Please design the bell that joins magnets, shaft and propeller in a quadcopter's outrunner motor. Heights are from the motor's mounting face.

- Shaft: 6.03 mm seat, with an 8.5 mm collar below it whose top is at 30 mm.
- Steel magnet ring: 45.8 mm bore, 50 mm outside, top at 28.5 mm.
- Fourteen magnets, evenly spaced in that ring, 8 mm wide and 1.6 mm thick, tops at 25.5 mm. They need spacing while the glue sets.
- Fixed stator: 42 mm across up to 25.5 mm; its windings reach 28 mm, inside a radius of 19 mm.
- Propeller hub: moulded nylon, 21 mm across, clamped on the bell at 36 mm by an M6 nut.

It passes 1.07 N m from the magnets to the propeller, at up to 10,000 rpm; the lift goes through the nut into the shaft. The windings rely on air drawn through the motor. Quantity: 4,000 a year.

Turning gives the two fits that must run true to each other: a 6.00 mm bore, pressed on the shaft by 0.03 mm, and a 45.86 mm spigot, pressed in the ring by 0.06 mm. I use aluminium 6061-T6, since mass at this radius slows the motor's response, and anodise it.

The spigot's 43 mm bore passes the stator with 0.5 mm to spare, and the roof clears the windings by more than 1 mm. Fourteen notches, 8.2 mm wide, are milled in the spigot's lower edge. The ribs between them space the magnets.

For air, six windows are milled through the roof. They leave spokes 4 mm wide, which thin from about 4.2 mm at the hub to 3 mm at the rim.

Twelve radial grooves, 0.3 mm deep, cross the top face. The nylon hub beds into them, so torque doesn't rest on friction alone.

The part in CadQuery (millimetres):

```python
"""Bell."""

import math

import cadquery as cq

MOTOR_D, MOTOR_H = 50, 36
STATOR_Z = 11.5
STATOR_H = 14
POLES = 14
MAGNET_W = 8
RING_BORE, RING_Z, RING_H = 45.8, 9.5, 19  # a wall of 2.1 keeps the steel behind the magnets under 1.7 T
RING_TOP = RING_Z + RING_H
SPIGOT_D, SPIGOT_BORE, SPIGOT_Z = RING_BORE + 0.06, 43, 24
MAGNET_TOP = STATOR_Z + STATOR_H
NOTCH_W = MAGNET_W + 0.2
BELL_HUB_Z, BELL_FLOOR_D, BELL_SEAT_D = 30, 16, 20
SPOKES, SPOKE_W, WINDOW_R, WINDOW_CORNER = 6, 4, (11.5, 20.5), 2
GROOVES, GROOVE_W, GROOVE_H, GROOVE_R = 12, 1.5, 0.3, 5.5  # the propeller's hub beds into them
SHAFT_D = 6
BREAK = 0.3  # lead-in chamfers


def section(points):
    """A half section (radius, z), to be turned about z."""
    return cq.Workplane("XZ").polyline(points).close()


def bell_window():
    """One window, between two spokes."""
    inner, outer = WINDOW_R
    a_inner = math.pi / SPOKES - math.asin(SPOKE_W / 2 / inner)
    a_outer = math.pi / SPOKES - math.asin(SPOKE_W / 2 / outer)
    x_inner, y_inner = inner * math.cos(a_inner), inner * math.sin(a_inner)
    x_outer, y_outer = outer * math.cos(a_outer), outer * math.sin(a_outer)
    return (
        cq.Workplane("XY")
        .moveTo(x_inner, -y_inner)
        .lineTo(x_outer, -y_outer)
        .threePointArc((outer, 0), (x_outer, y_outer))
        .lineTo(x_inner, y_inner)
        .threePointArc((inner, 0), (x_inner, -y_inner))
        .close()
        .extrude(MOTOR_H)
        .edges("|Z")
        .fillet(WINDOW_CORNER)
    )


BELL_OUTSIDE = [(MOTOR_D / 2, RING_TOP), (MOTOR_D / 2, 30), (MOTOR_D / 2 - 1.5, 31.5), (BELL_SEAT_D / 2 + 1, 34), (BELL_SEAT_D / 2, 35), (BELL_SEAT_D / 2, MOTOR_H)]
BELL_INSIDE = [(BELL_FLOOR_D / 2, BELL_HUB_Z), (SPIGOT_BORE / 2, 29), (SPIGOT_BORE / 2, SPIGOT_Z)]

bore, spigot = SHAFT_D / 2, SPIGOT_D / 2
bell = section([(bore, MOTOR_H), (bore, BELL_HUB_Z + BREAK), (bore + BREAK, BELL_HUB_Z), *BELL_INSIDE,
                (spigot - BREAK, SPIGOT_Z), (spigot, SPIGOT_Z + BREAK), (spigot, RING_TOP), *BELL_OUTSIDE]).revolve(360, (0, 0, 0), (0, 1, 0))

window = bell_window()
for i in range(SPOKES):
    bell = bell.cut(window.rotate((0, 0, 0), (0, 0, 1), i * 360 / SPOKES))

notches = (  # the ribs that are left space the magnets
    cq.Workplane("XY", origin=(0, 0, MAGNET_TOP))
    .polarArray(RING_BORE / 2, 0, 360, POLES)
    .rect(8, NOTCH_W)
    .extrude(-3)
)
grooves = (
    cq.Workplane("XY", origin=(0, 0, MOTOR_H))
    .polarArray(BELL_SEAT_D / 2, 0, 360, GROOVES)
    .slot2D(BELL_SEAT_D - 2 * GROOVE_R + GROOVE_W, GROOVE_W)
    .extrude(-GROOVE_H)
)

result = bell.cut(notches).cut(grooves)
```
